Design the driven bevel gear of a camera car's axle, which is also the lid of its oil-filled differential. All heights run along the differential's axis from the point where it crosses the pinion's axis at 90°.

The pinion has 10 straight teeth of module 2, 20° pressure angle and a profile shift of +0.4; the reduction is 3.3. The differential's case is 49.9 mm across and ends at 13.6 mm, with four M3 threads on a 45 mm circle and, inside them, an O-ring 37 x 1.5 that seals against the lid's flat face. A bearing of 15 mm bore and 7 mm width starts at 18 mm. An 8 mm output stem turns through the middle, and no oil may escape along it. The housing leaves a 70 mm bore, closed by a wall at 18 mm. Peak torque is 20 N m. Yearly need: 200.

A reduction of 3.3 on 10 teeth means 33, with a shift of -0.4 to match the pinion. The blank is 66.8 mm across, inside the 70 mm bore. At the middle of the teeth, 29.4 mm out, 20 N m is about 680 N, so I choose 42CrMo4 with induction-hardened teeth.

Gear, lid and bearing journal are one turned piece, so the teeth run true to the bearing. The journal is ground to 15.01 mm for a press fit. A 50 mm recess fits over the case and centres the lid on it.

The back face lies at 17.5 mm, only 0.5 mm from the housing wall, so the four M3 screws have to be countersunk. At 22.5 mm radius each carries 20 / 0.0225 / 4 = 222 N.

The stem runs in an 8 mm bore. A groove 2 mm wide and 10.4 mm across, at 21 mm, takes an O-ring that keeps the oil in.

The part in CadQuery (millimetres):

```python
"""Ring gear."""

import math
import cadquery as cq

CLEAR = {3: 3.4, 4: 4.5, 5: 5.5, 6: 6.6}
SINK = 2.24  # head of an ISO 10642 screw, in diameters
DIFF_SEAT = 18  # inner face of a differential's bearings
MODULE, PRESSURE, BACKLASH = 2, 20, 0.12
RING = (33, 10, -0.4, 1)
CASE_D, CASE_HALF, CASE_BACK = 50, 13.6, 17.5
LID_CIRCLE, LID_ANGLES = 22.5, (45, 135, 225, 315)
SEAL_Z, SEAL_GROOVE = 21, (10.4, 2)  # for an O-ring 8 x 1.5
DIFF_HUB = [(9.25, CASE_BACK), (9.25, DIFF_SEAT), (7.505, DIFF_SEAT), (7.505, 24.5), (7, 25)]
RING_OUT = [(25.4, 6.75), (33.4, 8.85), (33.4, 17), (32.9, CASE_BACK), *DIFF_HUB]
LID_BORE = [(25.4, 11), (CASE_D / 2, 11.5), (CASE_D / 2, CASE_HALF), (4.4, CASE_HALF), (4, 14), (4, 25)]


def polar(radius, angle):
    return radius * math.cos(math.radians(angle)), radius * math.sin(math.radians(angle))


def tooth_gap(teeth, mate, shift, depth):
    """One flank of a bevel gear's gap at the heel: the plane it lies in, and its points from root to tip."""
    cone, distance = math.atan2(teeth, mate), MODULE * math.hypot(teeth, mate) / 2
    pitch, pressure = distance * math.tan(cone), math.radians(PRESSURE)
    base, low, tip = pitch * math.cos(pressure), pitch - MODULE * (depth - shift), pitch + MODULE * (depth + shift) + 0.3
    half_gap = (MODULE * (math.pi / 4 - shift * math.tan(pressure)) + BACKLASH / 2) / pitch - (math.tan(pressure) - pressure)

    def flank(radius):
        roll = math.acos(base / radius)
        angle = half_gap + math.tan(roll) - roll
        return radius * math.sin(angle), radius * math.cos(angle) - pitch

    form = max(base, low + 0.5)
    curve = [flank(r) for r in (form, (form + tip) / 2, tip)]
    foot = flank(low) if low > base else (curve[0][0] - 0.09 * (form - low), low - pitch)
    foot = (foot[0], foot[1] - 0.25 * math.sin(cone) ** 2)
    root = (0, foot[1] - foot[0] * math.cos(cone))  # the ellipse that a square-ended mill leaves on the cone
    ray = cq.Vector(math.sin(cone), 0, math.cos(cone))
    return cq.Plane(origin=ray * distance, xDir=(0, -1, 0), normal=ray), [root, foot, *curve]


def cut_teeth(blank, gear):
    """Cuts straight bevel teeth, which run towards the origin, in the blank."""
    plane, (root, foot, form, middle, tip) = tooth_gap(*gear)
    heel = (
        cq.Workplane(plane)
        .moveTo(-foot[0], foot[1])
        .ellipseArc(foot[0], foot[1] - root[1], 180, 360)
        .lineTo(*form)
        .threePointArc(middle, tip)
        .lineTo(0, tip[1] + 1)
        .lineTo(-tip[0], tip[1])
        .threePointArc((-middle[0], middle[1]), (-form[0], form[1]))
        .close()
        .val()
    )
    cutter = cq.Solid.makeLoft([heel.scale(f) for f in (0.66, 1.12)], True)
    gaps = cq.Workplane("XY").polarArray(0, 0, 360, gear[0]).eachpoint(lambda loc: cutter.moved(loc))
    return blank.cut(gaps)


ring = (
    cq.Workplane("XZ")
    .polyline([*RING_OUT, *LID_BORE[::-1]])
    .close()
    .revolve(360, (0, 0, 0), (0, 1, 0))
)

# O-ring groove in the bore
groove_d, groove_width = SEAL_GROOVE
ring = ring.cut(
    cq.Workplane("XY", origin=(0, 0, SEAL_Z - groove_width / 2)).circle(groove_d / 2).extrude(groove_width)
)

ring = cut_teeth(ring, RING)

# countersunk lid screws
ring = (
    ring.copyWorkplane(cq.Workplane("XY", origin=(0, 0, CASE_BACK)))
    .pushPoints([polar(LID_CIRCLE, a) for a in LID_ANGLES])
    .cskHole(CLEAR[3], round(SINK * 3, 2), 90)
)

result = ring
```
